A gear housing has an opening in its underside, closed by a screwed cover. We need the seal between the two. It keeps in half a litre of warm gear oil for the unit's whole life, and splashing water out.

Measure x from the output shaft's axis and y from the housing's middle. The opening runs from x = -74 to 57 and y = -30 to 30, with 4 mm corners. The flat seat round it is 86 mm wide, and beyond the opening it is only 3 mm long at the front end, where it stops at x = -77, and 4 mm at the rear. The cover spans x = -77.5 to 62 and is 83 mm wide. Its lip enters the opening with 0.7 mm to spare all round. Six M6 screws pass at x = -64, -4 and 56, y = ±36. Cover and seat close to 0.8 mm apart. 4,000 a year.

The seal lies between two flat milled faces, so a flat ring cut from sheet does the job. A steel-rule die cuts outline, opening and holes in one stroke. NBR withstands gear oil.

The sheet is 1 mm thick, and the 0.8 mm gap squeezes it by a fifth. The inner edge follows the housing's opening exactly, which leaves the cover's lip its 0.7 mm. The outside is 85 mm wide, 0.5 mm clear of the seat's edge on each side, so the recess places the gasket sideways while the cover is offered up.

The six holes are 6.6 mm for the M6 screws. That leaves 2.7 mm of material between a hole and the opening, and as much between the rear holes and the end: the narrowest places. At the front end the band is 3.5 mm wide, and 3 mm of that lies on the seat.

CAD program (OpenSCAD, mm):

```openscad
// Cover gasket.

$fn = 96;

CLEARANCE_M6 = 6.6;
GASKET_T = 1;
RING_ROOM_X = [-74, 57];
RING_ROOM_Y = 30;
RING_ROOM_R = 4;
COVER_X = [-77.5, 62];
COVER_Y = 41.5;
COVER_SCREWS = [for (x = [-64, -4, 56], y = [-36, 36]) [x, y]];

module panel(x0, x1, y0, y1, r) {
    translate([x0 + r, y0 + r])
        offset(r = r)
            square([x1 - x0 - 2 * r, y1 - y0 - 2 * r]);
}

linear_extrude(height = GASKET_T)
    difference() {
        panel(COVER_X[0], COVER_X[1], -COVER_Y - 1, COVER_Y + 1, 5);
        panel(RING_ROOM_X[0], RING_ROOM_X[1], -RING_ROOM_Y, RING_ROOM_Y, RING_ROOM_R);
        for (pos = COVER_SCREWS)
            translate(pos)
                circle(d = CLEARANCE_M6);
    }
```
